- Two of these hold an equipment box of about 30 kg to the frame of a lunar lander. They stand 470 mm apart along the frame, with their flanges turned toward each other.
- Frame: a horizontal aluminium cylinder, 400 mm across with a 3 mm wall. Its axis is the datum.
- Box: its flat back wall stands upright, 240 mm from the axis and parallel to it. Two M6 screws per bracket come from inside the box, 85 mm above and 85 mm below the axis.
- Nobody can reach behind the wall to hold a nut.
- Load per bracket: 15 kg at 6 g, about 880 N in any direction. The box's centre of mass is up to about 220 mm beyond its back wall.
- Vacuum, with wide swings of temperature.
- Four a year.

Four pieces a year justify no tool, so this is one 6 mm sheet of 5052, laser-cut and bent once. The blade stands square to the cylinder's axis. Its edge is cut to the 200 mm radius, so it sits down as a saddle and can be welded along a 230 mm arc, which spreads the load over the thin wall.

The blade is 220 mm high, 25 mm beyond each screw. Up and down it is hardly stressed as a whole, but the box's overhang pulls at one screw with 880 × 220 / 170 = 1,140 N, 24 mm off the middle of the blade. About 50 mm of the bend takes that: 27,400 / 300 = 91 MPa, where 5052-H32 yields at about 190. Sideways the pair takes the overhang as push and pull, and the blade bends: 880 N over the 59 mm from cylinder to box at the screws' height gives up to 51,900 / 1,320 = 39 MPa, where 5052 beside a weld yields at about 65.

These two loads set the thickness. In 4 mm sheet they would give about 214 and 88 MPa, and the bracket would yield both at the bend and beside the weld.

The 45 mm flange carries two 8.7 mm holes for M6 clinch nuts, so the screws need no hand behind. They lie 27 mm from the corner, so near the bend in 6 mm sheet that it would pull them out of round, so they are drilled after bending. The screws pass 3 mm of box wall, 6 mm of flange and 4 mm of nut, so the box's designer is asked for M6 screws 16 mm long.

The part in build123d (millimetres):

```python
"""Box bracket. The cylinder's axis is z, up is y, and the box lies toward +x."""

from build123d import *

TANK_AT = 635
SPACER_R = 200
BOX_Y = 875
BRACKET_T = 6
BRACKET_SCREW = 27  # so near the bend that the nut holes are drilled after bending
BRACKET_SPAN = 85


def oblong(x0, y0, x1, y1, radius=0):
    return [(x, y, radius) for x, y in ((x0, y0), (x1, y0), (x1, y1), (x0, y1))]


def outline(points, less=(), corner=fillet):
    """A polygon; a third number rounds that corner. less: circles (x, y, diameter) and windows (polygons)."""
    with BuildSketch() as sketch:
        Polygon(*[p[:2] for p in points], align=None)
        for x, y, *size in points:
            if size and size[0]:
                corner(sketch.vertices().sort_by_distance((x, y, 0))[0], size[0])
        for cut in less:
            if isinstance(cut, list):
                add(outline(cut), mode=Mode.SUBTRACT)
            else:
                with Locations(cut[:2]):
                    Circle(cut[2] / 2, mode=Mode.SUBTRACT)
    return sketch.sketch


def slab(points, thickness, less=(), on=Plane.XY, mode=Mode.ADD):
    extrude(on * outline(points, less), thickness, dir=on.z_dir, mode=mode)


def setback(t):
    """The outside radius of a bend. Inside it is one thickness, and one and a half in plate from 5 mm."""
    return 2 * t if t < 5 else 2.5 * t


def fold(out, reach, start, end, t, on=Plane.XY):
    """A square bend whose outer face lies reach out along the angle out. Gives the plane of the flange."""
    edge, r = Plane(on.location * Rot(0, 0, out - 90) * Pos(0, reach)), setback(t)
    with BuildSketch(Plane(edge.from_local_coords((start, -r, r)), x_dir=edge.y_dir, z_dir=edge.x_dir)) as bend:
        Circle(r)
        Circle(r - t, mode=Mode.SUBTRACT)
        Rectangle(r, r, align=(Align.MIN, Align.MAX), mode=Mode.INTERSECT)
    extrude(bend.sketch, end - start, dir=edge.x_dir)
    return Plane(edge.origin, x_dir=edge.x_dir, z_dir=-edge.y_dir)


def flange(out, reach, start, end, t, length, less=(), on=Plane.XY):
    """A bend with a plain flange."""
    leg = fold(out, reach, start, end, t, on)
    slab([(start, setback(t)), (end, setback(t)), (end, length, t), (start, length, t)], t, less, leg)


reach = BOX_Y - TANK_AT
low = -110
high = 110
screws = (-BRACKET_SPAN, BRACKET_SPAN)
windows = ()

t = BRACKET_T
with BuildPart() as part:
    slab(oblong(100, low, reach - setback(t), high), t, [(0, 0, 2 * SPACER_R), *windows])
    flange(0, reach, -high, -low, t, 45, [(-z, BRACKET_SCREW, 8.7) for z in screws])

result = part.part
```
